This lid closes a drone's slide-in battery pack for good. Coordinates are from the drone's centre, y to the tail, z up from the ground it stands on. The tub's rim, 1 mm thick at z = 15, is 28.2 mm wide from y = −15 to 50 and narrows to 20.8 at y = 59. Two notches break it: one 9.6 mm wide at the nose, for the pack's blade socket, which ends at z = 15, and one 9.7 mm wide at the tail, for the USB-C socket. Rails pass over the pack at z = 16.15, outside x = ±8.6; the door has a groove at x = 5.5, 2.1 mm wide and up to z = 17.6, so that a pack can be refused upside down. Inside, a warm charger board ends at z = 10.3, with 2.6 mm holes at x = ±7, y = 54.6. Under them a latch tongue, at z = 3.6, may rise 1.7 mm. A 9 mm USB-C socket ends at z = 13.6, and a lamp shines at x = −7, y = 56.8. Over the pack, the drone's tail wall ends at y = 56.4. A finger must be able to draw the pack out. Yearly need: 100,000.

Nobody opens the pack again, so lid and tub are both ABS and welded ultrasonically. A ridge 0.3 mm high along the lid's edge melts into the rim. Small tongues inside the walls locate the lid first.

The plate is 1 mm thick and passes 0.15 mm under the rails. On top, a rib 1.1 mm wide and 1.3 mm high runs in the door's groove. Upside down it meets the door instead. A lip at the tail gives a fingernail a hold; the drone's tail wall, 0.9 mm ahead of it, keeps a fingertip out. So the lid misses the need for a finger's hold. The lip must move 12 mm aft, which opens the gap to 12.9 mm, and stand 2 mm high on a tongue of its own width that runs out from the plate's tail between z = 15.5 and 17.5. A USB-C plug 6.5 mm high, centred on its socket, ends at z = 15.2 and passes below.

Underneath, two posts pass through the charger's holes and end at z = 5.3, where they stop the latch before it is overbent. Two more end 0.1 mm above the board and keep it down. A short wall fills the tub's notch over the USB-C socket.

Three slots let the charger's warm air out, and a 1.3 mm hole shows the lamp.

The model, in FreeCAD:

```python
"""Battery lid. Tongues inside the rim locate it, and the ridge on its edge melts into the tub's rim in the ultrasonic weld."""

import math
import FreeCAD as App
import Part
from FreeCAD import Vector

DRAFT = 1.0
SHUT_DRAFT = 3  # at the edges of windows, where a mould's halves shut on each other
THIN_BOARD = 0.8
PACK_HALF, PACK_Z, PACK_TOP, PACK_FRONT, PACK_REAR, PACK_WALL, LID_Z = 14.1, 2.6, 16, -15, 59, 1, 15
PACK_TAPER_Y, PACK_TAIL_HALF, PACK_FLOOR, WELD_RIDGE = 50, 10.4, PACK_Z + PACK_WALL, 0.3
KEY_X = 5.5
KEY_W = 1.1
KEY_H = 1.3
PACK_BOARD_Z = 10.7
CONTACT_HALF = 4.5
CHARGER_Z = 9.5
USB_HALF = 4.6
USB_H = 3.3
CHARGE_LAMP = (-7, 56.8)
LATCH_TRAVEL = 1.7
LATCH_STOPS = [(x, 54.6) for x in (-7, 7)]


def outline(corners, z):
    """A closed wire at z through (u, v, radius) corners."""
    points = [Vector(u, v, z) for u, v, r in corners]
    arcs = []
    for i, (u, v, r) in enumerate(corners):
        corner = points[i]
        back = (points[i - 1] - corner).normalize()
        ahead = (points[(i + 1) % len(points)] - corner).normalize()
        half_angle = back.getAngle(ahead) / 2
        reach = r / math.tan(half_angle)
        middle = corner + (back + ahead).normalize() * (r / math.sin(half_angle) - r)
        arcs.append((corner + back * reach, middle, corner + ahead * reach))
    edges = []
    for i, arc in enumerate(arcs):
        edges.append(Part.Arc(*arc).toShape())
        edges.append(Part.LineSegment(arc[2], arcs[(i + 1) % len(arcs)][0]).toShape())
    return Part.Wire(edges)


def block(x0, x1, y0, y1, z0, z1, draft=0):
    """A box of these sizes at z0, which narrows toward z1 by the draft."""
    d = abs(z1 - z0) * math.tan(math.radians(draft))
    if not draft:
        return Part.makeBox(x1 - x0, y1 - y0, abs(z1 - z0), Vector(x0, y0, min(z0, z1)))

    def ring(e, z):
        return Part.makePolygon([Vector(x0 + e, y0 + e, z), Vector(x1 - e, y0 + e, z), Vector(x1 - e, y1 - e, z),
                                 Vector(x0 + e, y1 - e, z), Vector(x0 + e, y0 + e, z)])

    return Part.makeLoft([ring(0, z0), ring(d, z1)], True, True)


def post(x, y, z0, z1, d, draft=0):
    """A round post or hole, d across at z0, which narrows toward z1 by the draft."""
    base, axis, h = Vector(x, y, z0), Vector(0, 0, 1 if z1 > z0 else -1), abs(z1 - z0)
    if draft:
        return Part.makeCone(d / 2, d / 2 - h * math.tan(math.radians(draft)), h, base, axis)
    return Part.makeCylinder(d / 2, h, base, axis)


def both_sides(shape):
    return [shape, shape.mirror(Vector(0, 0, 0), Vector(1, 0, 0))]


def pack_plan(inset, z):
    """The pack from above: its round nose leads it in, and its tail narrows."""
    half, lean = PACK_HALF - inset, math.atan2(PACK_HALF - PACK_TAIL_HALF, PACK_REAR - PACK_TAPER_Y)
    side = [(half, PACK_FRONT + inset, 2.6 - inset),
            (half, PACK_TAPER_Y - inset * math.tan(lean / 2), 6 - inset),
            (PACK_TAIL_HALF - inset * math.tan(math.pi / 4 - lean / 2), PACK_REAR - inset, 3 - inset)]
    return outline([(x * u, v, r) for x in (1, -1) for u, v, r in side[::x]], z)


def pack_notches():
    """For the blade socket and the USB-C receptacle."""
    return [block(-CONTACT_HALF - 0.1, CONTACT_HALF + 0.1, PACK_FRONT - 1, PACK_FRONT + 2, PACK_BOARD_Z + THIN_BOARD, 20, -SHUT_DRAFT),
            block(-USB_HALF, USB_HALF, PACK_REAR - 2, PACK_REAR + 1, CHARGER_Z + THIN_BOARD - 0.05, 20, -SHUT_DRAFT)]


low, inner, stop = LID_Z, PACK_HALF - PACK_WALL - 0.12, PACK_FLOOR + LATCH_TRAVEL


def ridge(root, tip):
    return Part.makeLoft([pack_plan(root, low), pack_plan(tip, low - WELD_RIDGE)], True, True)


lid = Part.Face(pack_plan(0, low)).extrude(Vector(0, 0, PACK_TOP - low))
lid = lid.makeChamfer(0.5, [e for e in lid.Edges if e.CenterOfMass.z > PACK_TOP - 0.01])

parts = ridge(0.15, 0.47).cut(ridge(0.85, 0.53)).cut(pack_notches()).Solids
parts.append(block(KEY_X - KEY_W / 2, KEY_X + KEY_W / 2, PACK_FRONT + 0.6, PACK_TAPER_Y, PACK_TOP, PACK_TOP + KEY_H, 2))
parts.append(block(-5.5, 5.5, PACK_REAR - 1.7, PACK_REAR - 0.6, PACK_TOP, PACK_TOP + 1.5, 2))  # a fingernail hooks behind this lip while the thumb presses the latch
parts += [tongue for y in (-8, 44) for tongue in both_sides(block(inner - 1, inner, y, y + 3, low, low - 1))]
parts += both_sides(block(6, 10, PACK_FRONT + PACK_WALL + 0.12, PACK_FRONT + PACK_WALL + 1.12, low, low - 1))
parts += both_sides(block(9.2, 10.5, PACK_TAPER_Y + 0.3, PACK_TAPER_Y + 1.8, low, CHARGER_Z + THIN_BOARD + 0.1, 0.55 * DRAFT))  # hold the charger down
parts += [post(x, y, low, stop, 2.1, 0.55 * DRAFT) for x, y in LATCH_STOPS]
parts.append(block(0.1 - USB_HALF, USB_HALF - 0.1, PACK_REAR - 1.1, PACK_REAR, low, CHARGER_Z + THIN_BOARD + USB_H + 0.15))
lid = lid.fuse(parts).removeSplitter()

holes = [block(-4, 4, y, y + 1.3, low - 1, PACK_TOP + 1) for y in (45.5, 48.3, 51.1)]  # the charger's warm air leaves here
holes.append(post(*CHARGE_LAMP, low - 0.1, PACK_TOP + 1, 1.3))

result = lid.cut(holes)
Part.show(result)
```
